An outside dial shows how high a robotic mower cuts, and this part turns it from a rack on the cutting unit that moves 45 mm up and down. Distances run along the dial's axis from the inner face of a bearing saddle in the chassis. The rack, module 1 with its pitch line 9.5 mm from the axis, lies 4.7 to 12.5 mm inward, and a hook limits inward movement at 12.4 mm. The saddle runs 18 mm outward; its bore of 14.25 mm narrows by 0.6 degrees a side. The dial's hub starts 23 mm outward and has a D-shaped hole that ends at 34.8 mm, with a spring clip for a shaft of 8 mm, 6.5 mm over the flat. At the greatest height, the cutting unit's upper stop, a gap of the rack faces the axis and the flat of that hole lies away from the rack. The cutting unit is fitted first, then this part, then the hook. The dial must read true however it is assembled. Loads are no more than friction, in damp and dust; 30,000 a year.

Nineteen teeth of module 1 put the pitch circle on the rack's line. The full stroke then turns the dial by 45 / 9.5 rad = 271 degrees, so no height is shown twice.

Teeth, journal and dial stub are one acetal moulding, which runs dry in the saddle and leaves nothing to slip between rack and dial.

Reading true rests on a collar beside the teeth, and on the height of the rack as the pinion goes in. At 9.5 mm radius it would foul the rack's tips, which stand 8.5 mm from the axis. One flat at 8.2 mm lets it pass, so the pinion goes in only at one angle. That isn't enough for every assembly: with the cutting unit one tooth of the rack lower it goes in as readily, and the dial then reads 3.1 mm wrong. The unit must be wound up to its upper stop before the pinion goes in. The collar also stops the part against the saddle.

The journal starts at 14 mm and narrows by 0.6 degrees, as the saddle does: that is the mould's draft, with an even 0.25 mm of play. The teeth are 8 mm wide. A core from the inner end leaves about 2.5 to 3.5 mm in the journal and under the teeth, so they don't sink as they cool.

The model, in CadQuery:

```python
"""Height pinion. Pinion, collar, journal and the dial's stub in one; its z runs outward along the dial's axis from the teeth's inner face, 12 mm inward of the saddle's. The rack lies toward -x.
DIAL_FACE, BEZEL_FLOOR, HEIGHT_Y and SADDLE_Y are places in the mower, along a y that runs inward."""

import math
import cadquery as cq

DIAL_FACE = -153
BEZEL_FLOOR = -142
DIAL_STUB, DIAL_FLAT = 8, 6.5  # the pinion's end, over the flat
HEIGHT_MODULE, HEIGHT_TEETH, HEIGHT_Y = 1, 19, -104  # the pinion, and its inner face
DISC_R, DISC_FLAT, DISC_Z, HEIGHT_JOURNAL = 9.5, 8.2, (8, 11.5), 14  # the pinion's collar passes the rack only by its flat, which times the dial
SADDLE_Y = (-134, -116)


def tan(degrees):
    return math.tan(math.radians(degrees))


def polar(radius, degrees):
    return radius * math.cos(math.radians(degrees)), radius * math.sin(math.radians(degrees))


def pin(at, z0, z1, d0, draft=0.6):
    """A drafted round from z0 up to z1: d0 across at z0, and narrowing toward z1."""
    d1 = d0 - 2 * (z1 - z0) * tan(draft)
    return cq.Workplane(obj=cq.Solid.makeCone(d0 / 2, d1 / 2, z1 - z0, cq.Vector(*at, z0), cq.Vector(0, 0, 1)))


def d_shape(work, diameter, over_flat):
    """A round with one flat, toward +x."""
    r = diameter / 2
    x = over_flat - r
    y = math.sqrt(r * r - x * x)
    return work.moveTo(x, y).threePointArc((-r, 0), (x, -y)).close()


def dial_stub(work, by):
    """The stub's outline, grown by so much; it has its nominal size 38 mm from the inner face."""
    return d_shape(work, DIAL_STUB + 2 * by, DIAL_FLAT + 2 * by)


def gear_shape(module, teeth, backlash):
    """Involute teeth, 20 degrees, the first of them along -x."""
    pitch = module * teeth / 2
    base, tip, root = pitch * math.cos(math.radians(20)), pitch + module, pitch - 1.25 * module
    involute = lambda r: math.degrees(math.sqrt(max(r * r / base / base - 1, 0)) - math.acos(min(base / r, 1)))
    half = lambda r: math.degrees((math.pi * module / 2 - backlash) / 2 / pitch) + involute(pitch) - involute(r)
    low = max(base, root)
    shape = cq.Workplane().moveTo(*polar(low, 180 - half(low)))
    for k in range(teeth):
        a, b = 180 + 360 * k / teeth, 180 + 360 * (k + 1) / teeth
        up, down = ([polar(r, a + s * half(r)) for r in (low, (low + tip) / 2, tip)] for s in (-1, 1))
        shape = shape.threePointArc(up[1], up[2]).lineTo(*down[2]).threePointArc(down[1], down[0])
        if root < low:
            shape = shape.lineTo(*polar(root, a + half(low))).lineTo(*polar(root, b - half(low)))
        shape = shape.lineTo(*polar(low, b - half(low)))
    return shape.close()


(z0, z1), neck, end = DISC_Z, HEIGHT_Y - SADDLE_Y[0] + 2, HEIGHT_Y - DIAL_FACE - 2.6

collar = (
    d_shape(cq.Workplane(origin=(0, 0, z0)), 2 * DISC_R, DISC_R + DISC_FLAT)
    .extrude(z1 - z0)
    .rotate((0, 0, 0), (0, 0, 1), 180)
)

by = (HEIGHT_Y - BEZEL_FLOOR - neck) * tan(0.6)
stub = dial_stub(cq.Workplane(origin=(0, 0, neck)), by).workplane(offset=end - neck)
stub = dial_stub(stub, by - (end - neck) * tan(0.6)).loft(ruled=True)

pinion = (
    gear_shape(HEIGHT_MODULE, HEIGHT_TEETH, 0.08)
    .extrude(z0)
    .union(collar)
    .union(pin((0, 0), z1, neck, HEIGHT_JOURNAL))
    .union(stub)
    .faces(">Z")
    .edges()
    .chamfer(0.5)
    .cut(pin((0, 0), 0, neck - 2.6, 9.6, draft=1))
    .cut(pin((-0.4, 0), neck - 3, end - 2, 3.2))
)

result = pinion
```
